- Fixed axle for a small compound gear in a servo; two per servo, 6,000 a year.
- Datum: top face of an aluminium roof 0.9 mm thick, with a 2.0 hole for the axle. A motor lies directly against the roof's underside.
- Gear: bore 1.52, length 3.0, underside at 0.4 above the roof; it needs a thrust face there.
- A cover steadies the axle's free end in a 1.55 hole that runs from 3.5 to 4.5 above the roof.
- Worst load: 47 N at 1.35 above the roof together with 11 N at 2.85.
- The gear runs at up to 16,800 rpm, in grease.
- The axle must stand square without a fixture.

A gear running directly on its axle asks for a hard, smooth surface, so the pin is turned from 100Cr6, hardened through and ground to 1.5. That gives 0.02 play in the gear.

Since the roof is only 0.9 thick, the foot is wider than the axle: 2.02, pressed into the 2.0 hole. It is 0.85 long, so it ends 0.05 short of the motor. So short a foot cannot set the pin square, and a 3.0 collar does that on the roof's face. The collar also stops the press and, at 0.4 thick, is the gear's thrust face.

The pin ends at 4.2, which puts 0.7 of it in the cover's hole. Until it touches that hole it stands free, and bends above the collar to (47 x 0.95 + 11 x 2.45) / 0.33 = about 220 MPa, which hardened steel bears easily. Chamfers at both ends lead it into its holes.

The model, in FreeCAD:

```python
"""Short pin. Its collar stops the press, sets it square and bears the gear; z = 0 is the collar's underside."""

import FreeCAD as App
import Part
from FreeCAD import Vector

TOWER_Z = 21
PIN_D = 1.5
PIN_GRIP = 0.02
SHORT_PIN_TOP_Z = 25.2
PIN_FOOT_D, PIN_FOOT_L = 2, 0.85  # of the short pins, in reamed holes of the tower's roof
THRUST_D = 3
THRUST_T = 0.4
LEAD_IN = 0.15


def rim(part, z):
    """The outer edges of the level face at that height."""
    return [e for e in part.Edges if abs(e.BoundBox.ZMin - z) < 0.001 and abs(e.BoundBox.ZMax - z) < 0.001]


pin = Part.makeCylinder(PIN_D / 2, SHORT_PIN_TOP_Z - TOWER_Z)
pin = pin.makeChamfer(LEAD_IN, rim(pin, SHORT_PIN_TOP_Z - TOWER_Z))
# collar and foot
collar = Part.makeCylinder(THRUST_D / 2, THRUST_T)
foot = Part.makeCylinder((PIN_FOOT_D + PIN_GRIP) / 2, PIN_FOOT_L, Vector(0, 0, -PIN_FOOT_L))
foot = foot.makeChamfer(LEAD_IN / 2, rim(foot, -PIN_FOOT_L))

result = pin.multiFuse([collar, foot]).removeSplitter()
Part.show(result)
```
